In a knee exerciser, a carriage low in the base pushes the frame that carries the calf. This part links the two. The datum is the carriage's pivot axis, which lies across the machine.

- Calf tubes: 17.46 mm in diameter, 125 mm either side of the middle, 119.5 mm above the datum. Meet them 180 mm towards the knee.
- Pivot lugs: two 3 mm plates, 18 mm either side of the middle, cut to suit this part. They hold the pivot 19.5 mm below its centreline.
- Push along the bed: up to 690 N while the frame is pitched up by 10 degrees or less, 440 N up to 27 degrees, 200 N beyond. The carriage pulls back just as hard.
- Weight: the carriage's pivot also holds up the leg and frame, with up to 180 N.
- The frame pitches from 9 degrees down to 71 degrees up. The base's covers reach to 7.5 mm below the datum and must not be touched.
- The patient's leg lies between the calf tubes, so nothing may cross there at their height.
- 1,500 a year; wipeable.

The shape follows from the leg: the link has to cross low, near the carriage, and rise outside the calf. One tube bent to a U does that with two bends of radius 40 and no joint in the middle. Its arms rise at 29 degrees to the calf tubes.

The tube is 17.46 × 1.4 mm with a section modulus of 263 mm³. Half the push, 345 N, acts 107 mm inside each arm and bends the cross piece with 37 N m, or 140 MPa. At 10 degrees of pitch the top of an arm is 149 mm above the pivot, which makes 51 N m, or 195 MPa. On the pull back the weight adds to this: 90 N a side, 157 mm from the top of the arm, make another 14 N m. That is 65 N m in all, or 250 MPa; the cross piece rises only to 145 MPa. S355 leaves a factor of 1.4 beside the welds.

Both ends are coped to a 17.5 mm circle, so they sit round the calf tubes for welding. Without a vent that would shut the tube airtight, and hot gas would blow through the last weld. So there is a 3 mm hole in the underside of the cross piece, 40 mm from the middle, where the push hardly strains it. At the middle itself the carriage's nose passes 0.8 mm from the tube, and a plug's head would rub on it. A rubber plug keeps the baths out while the frame is chromed; a plastic plug closes the hole after finishing. At 71 degrees of pitch the cross piece comes down to 2.4 mm below the pivot axis, which still leaves 5 mm over the covers.

The part in OpenSCAD (millimetres):

```openscad
// Yoke. The origin is the middle of the cross piece's centreline, 19.5 above the pivot axis; x runs towards the knee, z up.

$fn = 96;

SIDES = [-1, 1];
TUBE_D = 17.462;
TUBE_FACETS = 48;
YOKE_WALL = 1.4;
FRAME_Y = 125;
YOKE_DROP = 100;
YOKE_ANGLE = 29;
YOKE_R = 40;
YOKE_RUN = YOKE_DROP / tan(YOKE_ANGLE);

COPE_D = 17.5;
COPE_SHORT = 2;
VENT_D = 3;  // lets the hot gas out during welding, plugged after finishing
VENT_Y = 40;
YOKE_LEG = norm([YOKE_RUN, YOKE_DROP]) - COPE_SHORT;

// circle around the centreline at [x, y], its first point towards angle a
function ring(x, y, a, r) = [
    for (j = [0 : TUBE_FACETS - 1])
        let (t = 360 * j / TUBE_FACETS)
            [x + r * cos(t) * cos(a), y + r * cos(t) * sin(a), r * sin(t)]
];

// U-shaped tube lying flat, its legs along x
module bent_tube(d, wall, leg) {
    steps = $fn / 4;
    bend_y = FRAME_Y - YOKE_R;

    // centreline stations: x, y and the direction to the outside of the bend
    path = concat(
        [[leg, -FRAME_Y, -90]],
        [for (i = [0 : steps])
            let (a = -90 - 90 * i / steps)
                [YOKE_R + YOKE_R * cos(a), -bend_y + YOKE_R * sin(a), a]],
        [for (i = [0 : steps])
            let (a = -180 - 90 * i / steps)
                [YOKE_R + YOKE_R * cos(a), bend_y + YOKE_R * sin(a), a]],
        [[leg, FRAME_Y, -270]]
    );
    last = len(path) - 1;

    // out along the outer skin, back along the bore
    rings = concat(
        [for (p = path) ring(p[0], p[1], p[2], d / 2)],
        [for (i = [0 : last])
            let (p = path[last - i])
                ring(p[0], p[1], p[2], d / 2 - wall)]
    );
    n = len(rings);
    m = TUBE_FACETS;

    polyhedron(
        points = [for (r = rings) for (p = r) p],
        faces = [
            for (i = [0 : n - 1])
                for (j = [0 : m - 1])
                    let (
                        i2 = (i + 1) % n,
                        j2 = (j + 1) % m,
                        a = i * m + j,
                        b = i2 * m + j,
                        c = i2 * m + j2,
                        e = i * m + j2
                    )
                        for (f = [[a, b, c], [a, c, e]]) f
        ],
        convexity = 6
    );
}

difference() {
    rotate([0, -YOKE_ANGLE, 0])
        bent_tube(TUBE_D, YOKE_WALL, YOKE_LEG);

    union() {
        // coped to the calf tubes
        for (s = SIDES)
            translate([YOKE_RUN, s * FRAME_Y, YOKE_DROP])
                rotate([0, 90, 0])
                    cylinder(d = COPE_D, h = 120, center = true);

        // through the underside only
        translate([0, VENT_Y, -TUBE_D])
            cylinder(d = VENT_D, h = TUBE_D, $fn = 48);
    }
}
```
